The outer end of a hollow boom arm on a ship needs closing.

- Arm: a welded steel box, 400 mm high and 200 mm wide outside, 30 mm outside corner radius, 10 mm wall.
- A cross beam of the same height butts against the arm's side at this end. Its outer wall is 12.5 mm thick, and its outer face stands 20 mm beyond the end of the box. That wall's force has to pass into the arm.
- Rain, spray and condensation get into the arm through hose holes and must run out when it lies level.
- Twenty a year, painted with the arm.

Besides closing the box, this plate continues the cross beam's outer wall, which would otherwise end beside open air. It is 20 mm thick, so its face comes flush with the beam's and the 12.5 mm wall meets solid steel over its full thickness.

The outline follows the arm: 200 x 400 mm with 30 mm corners. It is laser-cut from S355 plate and welded round the end of the box.

A 24 mm drain hole sits on the centreline near the bottom. Its lower edge is 20 mm above the plate's, or 10 mm above the floor inside. That leaves a strip of plate for the weld below it, at the price of a shallow puddle when the arm is level. The puddle is 10 mm deep, some 1.6 litres in each metre of arm, and the brief wants that water out, so this hole alone misses the need. The arm's designer is therefore asked for a 12 mm drain through its floor, drilled before the arm is welded up, 30 mm from this plate and 30 mm off the centreline, clear of the welds. The arm's diaphragms reach down to within a millimetre of the floor and would dam the way to that drain, so each also needs a notch in the middle of its lower edge, 30 mm wide and 10 mm high. The 24 mm hole stays as an overflow, should the drain clog.

The 24 mm hole's edges are chamfered by 0.5 mm on both faces, like the outline, before the plate is welded on. On a sharp edge paint runs thin and rust starts.

The model, in FreeCAD:

```python
"""Arm tip plate."""

import FreeCAD as App
import Part
from FreeCAD import Vector

PLATE = 20
EDGE_BREAK = 0.5  # plates longer than 300 have their cut edges ground off
DRAIN = 12
ARM_W, ARM_H, ARM_WALL = 200, 400, 10  # box section: outside width and height, wall thickness
ARM_BEND = 20


def break_edges(plate):
    """Chamfers the outline and the hole on both faces of the plate."""
    edges = [e for e in plate.Edges if abs(abs(e.CenterOfMass.x) - PLATE / 2) < 1e-3]
    return plate.makeChamfer(EDGE_BREAK, edges)


def make_arm_tip_plate():
    plate = Part.makeBox(PLATE, ARM_W, ARM_H, Vector(-PLATE / 2, -ARM_W / 2, -ARM_H / 2))
    corners = [e for e in plate.Edges if abs(e.CenterOfMass.x) < 1e-3]
    plate = plate.makeFillet(ARM_BEND + ARM_WALL, corners)
    drain = Part.makeCylinder(DRAIN, PLATE, Vector(-PLATE / 2, 0, PLATE + DRAIN - ARM_H / 2), Vector(1, 0, 0))
    return break_edges(plate.cut(drain))


result = make_arm_tip_plate()
Part.show(result)
```
